In a cleaning robot, filtered air leaves the side of a removable dirt bin and must reach a blower that stands with its inlet facing down.

Datum: the blower's axis on the chassis floor; x away from the bin, z up (mm).

- Bin side at x −36: outlet 35 wide (y ±17.5), z 5 to 17.5, met by a 3 mm foam seal, 43.6 × 21.6 outside, centred at z 11
- Chassis opening at the bin: y ±22.5 at its top, narrowing to ±22.1 at the floor
- Blower underside at z 22: inlet 26 across, with a 3 mm foam ring, 39 outside and 27 inside
- Blower posts leave y ±27 free
- Chassis rib at x 11 to 13, top at z 2.4; a stop at x 20.1
- 3,000 Pa of suction
- With the bin out, a finger must not reach the impeller
- 30,000 a year

The air has to turn upward in 22 mm of height, so I use a flat box, open toward the bin, with a round eye in its roof.

Inside it is 36 × 14.1 mm at the mouth, or 508 mm². The bin's outlet has 437 mm² and the barred eye about 470 mm², so the duct is not the bottleneck. A flange of 43.8 × 21.9 mm backs the bin's seal and passes the chassis opening. It stands about 2.2 mm from the bin and squeezes the foam by about 0.8 mm. The roof squeezes the blower's ring by about 0.8 mm.

Three bars, 1.4 mm wide, cross the 27 mm eye. The gaps of 5.4 to 6.1 mm keep fingers out.

Suction pulls on the roof with about 0.003 × 52 × 36 = 6 N, light work for 2 mm of ABS.

The box is moulded along its length. Its draft lifts the underside to the rib's 2.4 mm, so it lies level on flange and rib. One side pin forms the eye and its bars.

CAD program (build123d, mm):

```python
"""Blower duct. Leads the filtered air from the bin's side to the blower's eye."""

import math
from build123d import *

WALL = 2
DRAFT = 0.55
DUCT_X = (-33.85, 20)
DUCT_H = 20.1
EYE_D, EYE_BAR, EYE_BAR_PITCH = 27, 1.4, 6.75


def poly(*corners):
    """A polygon; a corner's third number is its radius."""
    with BuildSketch(mode=Mode.PRIVATE) as sketch:
        Polygon(*[corner[:2] for corner in corners], align=None)
        for corner in corners:
            if len(corner) > 2 and corner[2]:
                fillet(sketch.vertices().sort_by_distance((*corner[:2], 0))[0], corner[2])
    return sketch.sketch


def rect(x0, x1, y0, y1, r=0):
    return poly((x0, y0, r), (x1, y0, r), (x1, y1, r), (x0, y1, r))


def oblong(width, depth, at=(0, 0), r=0):
    return rect(at[0] - width / 2, at[0] + width / 2, at[1] - depth / 2, at[1] + depth / 2, r)


def discs(d, *centres):
    with BuildSketch(mode=Mode.PRIVATE) as sketch:
        with Locations(*(centres or [(0, 0)])):
            Circle(d / 2)
    return sketch.sketch


def merged(*shapes):
    with BuildSketch(mode=Mode.PRIVATE) as sketch:
        for shape in shapes:
            add(shape)
    return sketch.sketch


def prism(shape, z0, z1, taper=DRAFT, on=Plane.XY):
    """A sketch extruded from z0 to z1 of a plane; beyond 3 mm it narrows by the draft."""
    base, way = on.offset(z0), on.z_dir * math.copysign(1, z1 - z0)
    solids = [Solid.extrude(face, way * abs(z1 - z0)) for face in (base.location * shape).faces()]
    if taper and abs(z1 - z0) > 3.01:
        solids = [s.draft([f for f in s.faces() if abs(f.normal_at().dot(way)) < 0.5], Plane(base.origin, z_dir=way), taper) for s in solids]
    return solids


def pad(shape, z0, z1, taper=DRAFT, on=Plane.XY, mode=Mode.ADD):
    add(prism(shape, z0, z1, taper, on), mode=mode)


def pocket(shape, z0, z1, taper=DRAFT, on=Plane.XY):
    pad(shape, z0, z1, taper, on, Mode.SUBTRACT)


SIDE = Plane.YZ


def blower_eye():
    """Three bars across the eye keep fingers from the impeller while the bin is out"""
    return discs(EYE_D) - merged(*[oblong(EYE_D + 2, EYE_BAR, (0, k * EYE_BAR_PITCH)) for k in (-1, 0, 1)])


mouth, end = DUCT_X
with BuildPart() as duct:
    pad(rect(-20, 20, WALL, DUCT_H, 1), mouth, end, on=SIDE)
    pad(rect(-21.9, 21.9, 0, DUCT_H + 1.8, 1), mouth, mouth + WALL, on=SIDE)
    pocket(rect(-18, 18, 2 * WALL, DUCT_H - WALL, 0.5), mouth, end - WALL, on=SIDE)
    pocket(blower_eye(), DUCT_H - WALL - 1, DUCT_H)

result = duct.part
```
